- Front end of a 60 mm servo motor: it bolts to the machine and holds the front bearing. Depths run back from the mounting face.
- Machine: 60 mm square face, pilot 50 h7 and 3 mm high, four M5 screws on a 70 mm circle at 45°, tightened from behind.
- Bearing: 35 mm outside, from 4.7 to 15.7 mm deep, free to slide. A shim and spring washers in front of it start at 2.4 mm and push with 120 N.
- Seal carrier, flush with the pilot's end: 48 mm disc, 2.5 mm thick, with a 28.46 mm hub that reaches 4.2 mm deep.
- Motor frame: starts at 9.5 mm, bore 55 mm, joint to IP65. Four M3 tie screws on a 63 mm circle, 31.5° from the flats' middles, reach forward to 1.5 mm.
- Coil heads begin at 15.3 mm.
- Bearing load 330 N across; 50,000 a year.

One part has to line up pilot, bearing and frame, so I die-cast it in A380 and turn the fits. The bearing's seat is turned from the finished pilot and face.

The plate is 6 mm thick. Behind it the body has a rounded groove at each corner, so a key reaches the M5 heads. The bearing sits in a boss 40.6 mm across at its end, a wall of 2.8 mm. The boss stops at 14.7 mm, 0.6 mm short of the coil heads, and still supports almost 10 of the bearing's 11 mm: 330 / (35 × 10) = 0.9 MPa.

A cored ring between boss and spigot saves metal and keeps the walls even; its sides have 3° of draft. The 3 mm spigot carries an O-ring groove 0.8 mm deep. The tie holes are tapped right through, which gives the screws 8 mm of thread.

The part in CadQuery (millimetres):

```python
"""Flange."""

import math
import cadquery as cq

SIDE = 60
CORNER_R = 5
PLATE_T, PLATE_EDGE_R = 6, 1
SEAM = 0.4  # the chamfer that marks each joint of the housings
MOUNT_PCD, MOUNT_D = 70, 5.5  # 60 mm servo flange, for M5
PILOT_D = 50
PILOT_H = 3
GROOVE, GROOVE_R, EDGE_R = 10, 5, 1.5  # corner grooves, for the mounting screws' key
FRAME_AT = 9.5
TIE_PCD = 63
TIE_ANGLE = 31.5
DRAFT = 1
CORE_DRAFT = 3
LEAD_IN = 0.3
SLIP = 0.04
FRONT_BORE = 55
SPIGOT_L, SPIGOT_WALL = 3, 1.9
GLAND_AT = 0.8
GLAND_W = 1.3
GLAND_DEPTH = 0.8
CARRIER_D, CARRIER_T = 48, 2.5
RECESS_D = CARRIER_D + 0.2
CARRIER_HUB_D = 28.5
FRONT_BEARING = (15, 35, 11, 21.4)  # 6202: bore, outside, width, inner ring
SHIM_AT, SHIM_T = 2.4, 0.2
WAVE_T = 0.4
WAVE_H = 1.7
FRONT_BEARING_AT = SHIM_AT + SHIM_T + WAVE_T + WAVE_H
COLLAR_AT = FRONT_BEARING_AT + FRONT_BEARING[2]
FRONT_BOSS_D, FRONT_BOSS_END, FLANGE_FLOOR = 40.6, COLLAR_AT - 1, 3  # the boss ends short, to keep clear of the coils


def polar(r, angle):
    return r * math.cos(math.radians(angle)), r * math.sin(math.radians(angle))


def circle_of(pcd, count, start=0):
    return [polar(pcd / 2, start + k * 360 / count) for k in range(count)]


def slope(length, angle):
    return length * math.tan(math.radians(angle))


def half_section(points):
    """The half section (r, z) of a round feature."""
    return cq.Workplane("XZ").polyline(points).close()


def body_outline():
    """The section of all housings: a square with a groove in each corner."""
    inner = SIDE - 2 * GROOVE
    reach = SIDE / 2 - GROOVE / 2
    return (
        cq.Sketch()
        .rect(SIDE, inner)
        .rect(inner, SIDE)
        .clean()
        .vertices(">X or <X or >Y or <Y")
        .fillet(EDGE_R)
        .reset()
        .vertices(cq.selectors.BoxSelector((-reach, -reach, -1), (reach, reach, 1)))
        .fillet(GROOVE_R)
        .reset()
    )


def cast_body(length, draft):
    """A cast housing's outside, with the seam's chamfer on its rear edge."""
    return (
        cq.Workplane("XY")
        .placeSketch(body_outline())
        .extrude(length, taper=draft)
        .faces(">Z")
        .edges()
        .chamfer(SEAM)
    )


def flange_plate():
    return (
        cq.Workplane("XY")
        .placeSketch(cq.Sketch().rect(SIDE, SIDE).vertices().fillet(CORNER_R).reset())
        .extrude(PLATE_T, taper=DRAFT)
        .faces(">Z")
        .edges()
        .fillet(PLATE_EDGE_R)
    )


def spigot(bore, root, way, play=SLIP):
    """A spigot's outside from root to tip, with its O-ring groove and lead-in."""
    r, floor = (bore - play) / 2, bore / 2 - GLAND_DEPTH
    steps = [(r, 0), (r, GLAND_AT), (floor, GLAND_AT), (floor, GLAND_AT + GLAND_W), (r, GLAND_AT + GLAND_W), (r, SPIGOT_L - LEAD_IN), (r - LEAD_IN, SPIGOT_L)]
    return [(a, root + way * b) for a, b in steps]


def spigot_section(bore, root, way, play=SLIP):
    return half_section([(0, root), *spigot(bore, root, way, play), (0, root + way * SPIGOT_L)])


def mouth(bore, face, way, depth):
    """A bore's side from its chamfered mouth inward."""
    return [(bore / 2 + LEAD_IN, face), (bore / 2, face + way * LEAD_IN), (bore / 2, face + way * depth)]


TIES = circle_of(TIE_PCD, 4, TIE_ANGLE)
MOUNTS = circle_of(MOUNT_PCD, 4, 45)


def flange_pocket():
    """The cored ring between the bearing's boss and the spigot."""
    rim, tip, top = FRONT_BORE / 2 - SPIGOT_WALL, FRAME_AT + SPIGOT_L, FRONT_BOSS_END
    boss = lambda z: FRONT_BOSS_D / 2 + slope(FRONT_BOSS_END - z, CORE_DRAFT)
    wall = lambda z: rim - slope(tip - z, CORE_DRAFT)
    ring = half_section([(boss(FLANGE_FLOOR), FLANGE_FLOOR), (wall(FLANGE_FLOOR), FLANGE_FLOOR), (wall(top), top), (boss(top), top)]).revolve()
    return ring.faces("<Z").edges().fillet(1)


recess = CARRIER_T - PILOT_H
pilot = half_section([(0, 0), (PILOT_D / 2, 0), (PILOT_D / 2, LEAD_IN - PILOT_H), (PILOT_D / 2 - LEAD_IN, -PILOT_H), (0, -PILOT_H)]).revolve()
# recess and seat of the seal carrier, then the floating bearing's seat, H7
seats = half_section([(0, -PILOT_H), (RECESS_D / 2, -PILOT_H), (RECESS_D / 2, recess), *mouth(CARRIER_HUB_D, recess, 1, SHIM_AT - recess),
                      *mouth(FRONT_BEARING[1], FRONT_BOSS_END, -1, FRONT_BOSS_END - SHIM_AT)[::-1], (0, FRONT_BOSS_END)]).revolve()

flange = (
    flange_plate()
    .union(cast_body(FRAME_AT, DRAFT))
    .union(pilot)
    .union(spigot_section(FRONT_BORE, FRAME_AT, 1).revolve())
    .union(cq.Workplane("XY").circle(FRONT_BOSS_D / 2 + 1).extrude(FRONT_BOSS_END))
    .cut(flange_pocket())
    .cut(seats)
)
flange = (
    flange.copyWorkplane(cq.Workplane(cq.Plane((0, 0, 0), (1, 0, 0), (0, 0, -1))))
    .pushPoints(MOUNTS)
    .cskHole(MOUNT_D, MOUNT_D + 2 * LEAD_IN, 90, FRAME_AT)
)
flange = flange.cut(cq.Workplane("XY").pushPoints(TIES).circle(3 / 2).extrude(FRAME_AT))  # M3, for the tie screws

result = flange
```
